Two head plates of a cable tool stand 13 mm apart, and one piece between them has to space them at the centre pin, stop the drive slide as the tool opens, and stop a cable for the short strip length. The datum is the 4 mm centre pin's axis at mid-gap, y toward the nose and z toward the front. The slide's tail lands at y = 4, with 23 N from its springs and more if the user pulls the handles apart. Stripping edges lie at z = 6.25, and the cable must stop 6 mm behind them wherever it enters above y = -14; below that it passes freely. The 2 mm rear plate has a slot 4 mm wide that ends at y = -5. A cutter sweeps at z = -5.75 to -6.25 below y = -9, and the levers come within 5.5 mm of the axis beside the pin and 4 mm further down. We build 50,000 tools a year.

One sintered piece does all three jobs. Its shape steps up and down along the pin's axis without an undercut, so it can be pressed complete at this volume.

- **Post:** 8 mm across and 13 mm long. It puts its face at y = 4 for the slide's tail and leaves a wall of 1.95 mm round the 4.1 mm bore, while the levers clear it by 1.5 mm.
- **Tongue:** 3.6 mm wide and 2.8 mm thick, reaching to y = -14. Its front face is at z = 0.25, exactly 6 mm behind the stripping edges.
- **Key:** from y = -5.2 to -8.2, it drops into the rear plate's slot with 0.2 mm on each side and keeps the tongue from turning. It ends 0.3 mm inside the plate's outer face, and lies 0.8 mm nearer the nose than the cutter's sweep.

The tongue's underside, at z = -2.55, lies well in front of the cutter. The piece is blackened.

CAD program (FreeCAD, mm):

```python
"""Cable stop. The post between the plates, on which the open slide lands, with the tongue for the short strip length."""

import FreeCAD as App
import Part
from FreeCAD import Vector

PLATE_T = 2
NEST_T = 2
NEST_LAYERS = 5
SHIM_T = 1.5
FLOOR_T = 1.5
INSIDE = (NEST_LAYERS * NEST_T + SHIM_T + FLOOR_T) / 2  # inner faces of the head plates
FACE = INSIDE + PLATE_T
PIN_D = 4
PLAY = 0.1
SLOT_Y = -8.4
POST_D, TONGUE_W, TONGUE_Y, TONGUE_T = 8, 3.6, -14, 2.8
KEY_Y = (-5.2, SLOT_Y + 0.2)  # the cable stop's key in the rear plate's slot
LONG_STRIP = 12
SHORT_STRIP = 6
BLADE_T = 0.5
EDGE_Z = (LONG_STRIP + BLADE_T) / 2

top, (key, foot) = EDGE_Z - SHORT_STRIP, KEY_Y

profile = [
    (0, top),
    (TONGUE_Y, top),
    (TONGUE_Y, top - TONGUE_T),
    (foot, top - TONGUE_T),
    (foot, -FACE + 0.3),
    (key, -FACE + 0.3),
    (key, -INSIDE),
    (0, -INSIDE),
]
points = [Vector(-TONGUE_W / 2, y, z) for y, z in profile]
tongue = Part.Face(Part.makePolygon(points + points[:1])).extrude(Vector(TONGUE_W, 0, 0))

post = Part.makeCylinder(POST_D / 2, 2 * INSIDE, Vector(0, 0, -INSIDE))
hole = Part.makeCylinder((PIN_D + PLAY) / 2, 2 * FACE, Vector(0, 0, -FACE))

result = post.fuse(tongue).cut(hole).removeSplitter()
Part.show(result)
```
